Lamps and small cameras on an underwater vehicle need a common bracket, to be used on the plastic side frames and on an anodised aluminium shelf, which carries a zinc anode.

- Foot: two M6 screws, 28 mm apart, on a flat face.
- The lamp or camera clamp has two M6 threads, also 28 mm apart. They lie 115 mm above that face, on a plane square to it and 38 mm from the line of the foot's screws.
- The lamp is 95 mm across, weighs 0.8 kg and reaches back over the foot.
- A snagged line may pull along the lamp's axis with 150 N, towards the foot. The bracket must not stay bent.
- It gets knocked and scraped in salt water.

Five go on each vehicle, 20 a year.

One bend in a strip gives both faces, so this is a laser-cut blank and one stroke of the brake. I choose 316 because it needs no coating that scrapes could break. In salt water it makes the aluminium shelf under it corrode, so there it relies on the shelf's zinc anode, which must be renewed before it is spent.

The strip is 52 mm wide and 4 mm thick, with a 6 mm inside radius. The foot is 60 mm long over the outside, 56 mm from the leg's inner face, and the leg 127 mm high, 12 mm beyond its holes. All four holes are 6.6 mm.

The snag decides the thickness. Pulled towards the foot, the heel tries to lift and the foot bends along its screw line: 150 N x 113 mm = 17 N m. Less the two holes 38.8 mm of width remains, and 38.8 x 4² / 6 = 103 mm³ gives 164 MPa, below the steel's yield of about 220. At 3 mm the same pull would give 290 MPa and leave it bent.

CAD program (OpenSCAD, mm):

```openscad
// Angle bracket.

$fn = 96;
eps = 0.01;

CLEAR_M6 = 6.6;
ANGLE_T = 4;
ANGLE_R = 6;
ANGLE_W = 52;
ANGLE_FOOT = 56;
ANGLE_REACH = 115;
ANGLE_SCREW = 38;
PAIR = 28;
BOTH = [-1, 1];

ANGLE_FEET = [for (s = BOTH) [-ANGLE_SCREW, s * PAIR / 2]];

function arc(centre, r, from, to, steps = $fn / 4) =
    [for (i = [0 : steps])
        let (a = from + (to - from) * i / steps)
        centre + r * [cos(a), sin(a)]];

// Side view of the folded sheet: leg is its outside height.
module section(foot, t, radius, leg) {
    bend = [-radius, t + radius];
    polygon(concat(
        [[-foot, 0]],
        arc(bend, radius + t, -90, 0),
        [[t, leg], [0, leg]],
        arc(bend, radius, 0, -90),
        [[-foot, t]]
    ));
}

// Hole up through a sheet that lies from z = 0 to depth.
module drill(d, depth) {
    translate([0, 0, -eps])
        cylinder(d = d, h = depth + 2 * eps);
}

module angle() {
    difference() {
        rotate([90, 0, 0])
            linear_extrude(ANGLE_W, center = true)
                section(ANGLE_FOOT, ANGLE_T, ANGLE_R, ANGLE_REACH + 12);

        for (p = ANGLE_FEET)
            translate([p[0], p[1], 0])
                drill(CLEAR_M6, ANGLE_T);

        for (s = BOTH)
            translate([0, s * PAIR / 2, ANGLE_REACH])
                rotate([0, 90, 0])
                    drill(CLEAR_M6, ANGLE_T);
    }
}

angle();
```
